In a carton gripper an air cylinder moves a fork backwards. Your part links cylinder, guides and fork. Origin: the tool axis, in the guides' mounting faces; x backwards.

- Two guide carriages above it at (−46, ±70), M4 threads at ±13 mm each way.
- The fixed cylinder, 50 mm wide, hangs 12 mm below the mounting faces between them. Your part travels 160 mm along it. Its rod moves a 19 × 38 mm lug at x = 134.5 to 153.6, which stands on your part and has M6 threads at y = ±12.
- Steel strikers, 12.7 × 24 mm, stand on it at (−70.9, 39) and (140.9, −39), each with M5 threads at ±6 mm in y.
- The fork hangs from bars of 19 × 38 mm below, at x = 42.4 to 61.4, y = ±119.6 to ±157.7. Angle posts wrap each bar's front and outer faces and run on upwards.

The carton, 147 N, acts 137 mm in front of the bars' middle, and a clamp adds 200 N at 73 mm. 400 pieces yearly.

The cylinder hangs into this part's level, so the slide is a U that straddles it: two arms, joined by a crosspiece that carries the rod's lug. A tab at one arm's front end passes the cylinder with 2 mm to spare and carries the front striker. An ear on each side reaches out to the fork's bars.

The load twists the ears. 147 × 0.137 + 200 × 0.073 = 35 N m, or 17 N m each. On a section of 25.65 × 15.88 mm that is about 12 MPa of shear. The 15.88 mm plate also lets an M8 screw into the end of each ear, to hold the angle post.

The outline is plasma-cut from 6061 and the holes are drilled in a jig. Only the ears' two ends are milled, as the posts lie on them.

One M10 screw goes down into each bar. Its hole keeps just 3 mm to the ear's front edge, because the post's leg stands there. I accept that: the screw clamps, and does not push against that edge.

The model, in OpenSCAD:

```openscad
// Fork slide. Its top, in the guides' mounting faces, lies at z = -53.53 here, not at z = 0.

$fn = 96;
eps = 0.5;

PITCH = 1.25;  // M8
CLEARANCE = [[4, 4.5], [5, 5.5], [6, 6.6], [10, 11]];

SPACER_T = 16;
HEAD_T = 9.53;
HEAD_Z = -SPACER_T - HEAD_T;
HAND_HALF = 164;
FORK_STROKE = 160;
FORK_SPARE = 2.5;
GUIDE_X = [-78, 147];
GUIDE_Y = 70;
CARRIAGE = [61.4, 34, 28];
CARRIAGE_X = -46;
ROD_END = 210 + FORK_SPARE;
SLIDE_T = 15.88;
SLIDE_TOP = HEAD_Z - CARRIAGE[2];
LUG_X = GUIDE_X[0] + ROD_END;
LUG_SIDE = 19.05;
UPRIGHT_X = 36;
UPRIGHT_T = 6.35;
STILE = [19.05, 38.1];  // a bar in each upright's corner joins slide and fork bar
STILE_X = UPRIGHT_X + UPRIGHT_T;
STILE_Y = HAND_HALF - UPRIGHT_T;
STILE_SCREWS = [for (y = [-131, 131]) [STILE_X + STILE[0] / 2, y]];
ABSORBER_LENGTH = 39;
ABSORBER_Y = 39;
FORK_STRIKER = [12.7, 24, 15.875];
TAB_X = LUG_X - ABSORBER_LENGTH - FORK_STROKE;
FORK_STRIKERS = [
    [LUG_X + FORK_STRIKER[0] / 2, -ABSORBER_Y],
    [TAB_X - FORK_STRIKER[0] / 2, ABSORBER_Y]
];

// Screws into the slide's ends, through the uprights
UPRIGHT_D = 8;
UPRIGHT_LENGTH = 20;
TAP_DEPTH = UPRIGHT_LENGTH - UPRIGHT_T + 2 * PITCH;
CORE_D = 6.8;
CORE_DEPTH = TAP_DEPTH + 2 * PITCH;

// Corners are [x, y] or [x, y, radius]
SLIDE_ARM = [
    [LUG_X + LUG_SIDE, GUIDE_Y + 6, 10],
    [69, GUIDE_Y + 20, 8],
    [69, STILE_Y],
    [STILE_X + 1, STILE_Y],
    [STILE_X + 1, GUIDE_Y + 20, 8]
];
SLIDE_OUTLINE = concat(
    SLIDE_ARM,
    [
        [TAB_X - FORK_STRIKER[0], GUIDE_Y + 20, 3],
        [TAB_X - FORK_STRIKER[0], ABSORBER_Y - FORK_STRIKER[1] / 2, 2],
        [TAB_X, ABSORBER_Y - FORK_STRIKER[1] / 2, 2],
        [TAB_X, GUIDE_Y - 20, 5],
        [LUG_X, GUIDE_Y - 20, 12],
        [LUG_X, -GUIDE_Y + 20, 12],
        [CARRIAGE_X - 20, -GUIDE_Y + 20, 3],
        [CARRIAGE_X - 20, -GUIDE_Y - 20, 3]
    ],
    [for (i = [len(SLIDE_ARM) - 1 : -1 : 0])
        let (p = SLIDE_ARM[i]) len(p) > 2 ? [p[0], -p[1], p[2]] : [p[0], -p[1]]]
);

function xy(p) = [p[0], p[1]];
function unit(v) = v / norm(v);

// The arc that rounds corner b between its neighbours a and c
function arc(a, b, c, r) =
    let (
        u = unit(a - b),
        v = unit(c - b),
        half = acos(u * v) / 2,
        centre = b + unit(u + v) * r / sin(half),
        start = b + u * r / tan(half) - centre,
        turn = sign(u[1] * v[0] - u[0] * v[1]) * (180 - 2 * half),
        steps = ceil($fn * abs(turn) / 360)
    )
    [for (i = [0 : steps])
        let (w = turn * i / steps)
        centre + [start[0] * cos(w) - start[1] * sin(w),
                  start[0] * sin(w) + start[1] * cos(w)]];

module rounded_polygon(corners) {
    n = len(corners);
    polygon([
        for (i = [0 : n - 1])
            let (
                a = xy(corners[(i + n - 1) % n]),
                b = xy(corners[i]),
                c = xy(corners[(i + 1) % n])
            )
            each (len(corners[i]) > 2 ? arc(a, b, c, corners[i][2]) : [b])
    ]);
}

// Clearance holes through the slide
module clear(points, d) {
    for (p = points)
        translate([p[0], p[1], SLIDE_TOP - SLIDE_T - eps])
            cylinder(d = lookup(d, CLEARANCE), h = SLIDE_T + 2 * eps);
}

// Threads have their drilled hole below them.
module tapped() {
    translate([0, 0, -eps]) {
        cylinder(d = UPRIGHT_D, h = TAP_DEPTH + eps);
        cylinder(d = CORE_D, h = CORE_DEPTH + eps);
    }
}

difference() {
    translate([0, 0, SLIDE_TOP - SLIDE_T])
        linear_extrude(height = SLIDE_T)
            rounded_polygon(SLIDE_OUTLINE);

    // stiles
    clear(STILE_SCREWS, 10);

    // lug
    clear([for (y = [-12, 12]) [LUG_X + LUG_SIDE / 2, y]], 6);

    // carriages
    clear([for (side = [-1, 1], x = [-13, 13], y = [-13, 13])
        [CARRIAGE_X + x, side * GUIDE_Y + y]], 4);

    // strikers
    clear([for (p = FORK_STRIKERS, y = [-6, 6]) p + [0, y]], 5);

    // uprights
    for (side = [-1, 1])
        translate([STILE_SCREWS[0][0], side * STILE_Y, SLIDE_TOP - SLIDE_T / 2])
            rotate([side * 90, 0, 0])
                tapped();
}
```
